This flat plate is the backbone of a small racing quadcopter: it lies on the roots of four arms and carries the electronics. Origin at its centre, x forward, y left.

- Ten M2 frame screws at (±26, ±6), (±19.7, ±3.3), (31.5, 0) and (-31.5, 0); they also locate the arms
- A clamp plate of 1.6 mm glass-epoxy, with the same ends, lies under the arms on the same ten screws, 4 mm below this plate, and shares the load of a knock
- Board stack on four M2 screws at (±10, ±10)
- Power plug, 9.8 mm long and 5.2 mm wide, standing on the plate. The middle of its front end is at (-18.6, 20.6), and it runs aft, 12 degrees inwards
- A cable tie, 1.8 x 0.6 mm, must pass down beside the plug at (-19.95, 17.35)
- Arms leave at 48 degrees to x, towards motors at (±55.5, ±42.5); a crash puts 75 N up or down on one motor
- Rigid sheet is stocked in 0.8, 1.6 and 3.2 mm; carbon fibre can't be cut
- 10,000 a year

The plate must be stiff, light and free of tooling, so I drill and rout it from bare glass-epoxy. I take 1.6 mm: 0.8 mm has a quarter of the bending strength, and 3.2 mm doubles the mass.

It is 69 mm long. Its corners are cut off nearly square to the arms, about 43 mm from each motor, so that most of an arm's width is gripped at the same distance. The frame holes are 2.1 mm, close on the M2 screws because they place the arms; the stack and tie holes are 2.2 mm.

A window of 16 x 11 mm saves 0.5 g and leaves strips of at least 5 mm beside it. Its 3 mm corner radii matter, since the stress of a one-sided knock peaks there. I estimate that, together with the clamp plate, it bears about 130 N at a motor, still to be tested.

On the left a lug reaches out under the plug, flush with its outer side. The tie goes through its hole and back round the lug's outer edge, so a tug on the pack lead ends in the plate.

The part in CadQuery (millimetres):

```python
"""Main plate. Lies on the arms and carries the board stack."""

import math

import cadquery as cq

M2_CLEAR = 2.2
M2_CLOSE = 2.1  # the drilled holes that locate the arms
CORNERS = [(-1, -1), (1, -1), (1, 1), (-1, 1)]
OUTER_BOLT, INNER_BOLT, SEAM_BOLT = (26, 6), (19.7, 3.3), (31.5, 0)
PLATE_T = 1.6
PLATE_END = 34.5
PLATE_SIDE = 9.6
PLATE_WAIST = 10.5
STACK_PITCH = 20
XT_W = 10.2
XT_T = 5.2
XT_AT, XT_HEADING = (-18.6, 20.6, PLATE_T + XT_W / 2), 192
XT_GRIP_AT = 1
XT_GRIP_L = 2
LUG_FROM, LUG_TO, LUG_ROOT = -1.5, 8, -20  # along the plug, and where the lug meets the plate's side
SMALL_TIE_T = 0.6


def off_plug(along, inboard):
    c, s = math.cos(math.radians(XT_HEADING)), math.sin(math.radians(XT_HEADING))
    return along * c - inboard * s + XT_AT[0], along * s + inboard * c + XT_AT[1]


def mirrored(points):
    """Each point of the front left quarter, in all four quarters."""
    return [(sx * x, sy * y) for x, y in points for sx, sy in CORNERS]


STACK_HOLES = mirrored([(STACK_PITCH / 2, STACK_PITCH / 2)])
TAIL_BOLT = (-SEAM_BOLT[0], 0)
FRAME_HOLES = [*mirrored([OUTER_BOLT, INNER_BOLT]), SEAM_BOLT, TAIL_BOLT]
PLUG_TIE_AT = XT_GRIP_AT + XT_GRIP_L / 2
PLUG_TIE_HOLE = off_plug(PLUG_TIE_AT, XT_T / 2 + SMALL_TIE_T / 2)


def rounded(corners):
    """A sketch through corners (x, y, radius)."""
    points = [corner[:2] for corner in corners]
    shape = cq.Sketch().polygon([*points, points[0]])
    for x, y, radius in corners:
        if radius:
            shape = shape.reset().vertices(cq.selectors.NearestToPointSelector((x, y, 0))).fillet(radius)
    return shape.reset()


PLATE_TIP = [(PLATE_END, 4, 3), (28, PLATE_SIDE, 4)]


def plate_outline(waist, rear_left=None):
    """This plate and the clamp plate under the arms have the same ends, at the arms' roots."""
    half = [*PLATE_TIP, *waist]
    rear = [(-x, y, r) for x, y, r in reversed(half)]
    left = [*half, *rear_left, *rear[len(waist):]] if rear_left else [*half, *rear]
    return rounded([*left, *((x, -y, r) for x, y, r in reversed([*half, *rear]))])


waist = [(15.5, PLATE_SIDE, 3), (12, 12.8, 2.5), (8, 12.8, 2.5), (5, PLATE_WAIST, 3)]
lug = [(-12.5, 12.8, 3), (*off_plug(LUG_FROM, -XT_T / 2), 1.5), (*off_plug(LUG_TO, -XT_T / 2), 1), (*off_plug(LUG_TO, XT_T / 2), 2), (LUG_ROOT, PLATE_SIDE, 1.5)]
window = cq.Workplane("XY").placeSketch(rounded([(x, y, 3) for x, y in mirrored([(8, 5.5)])])).extrude(PLATE_T)
plate = (
    cq.Workplane("XY")
    .placeSketch(plate_outline(waist, [*((-x, y, r) for x, y, r in waist[:1:-1]), *lug]))
    .extrude(PLATE_T)
    .cut(window)
    .faces(">Z")
    .workplane(origin=(0, 0, 0))
    .pushPoints(FRAME_HOLES)
    .hole(M2_CLOSE)
    .pushPoints([*STACK_HOLES, PLUG_TIE_HOLE])
    .hole(M2_CLEAR)
)

result = plate
```
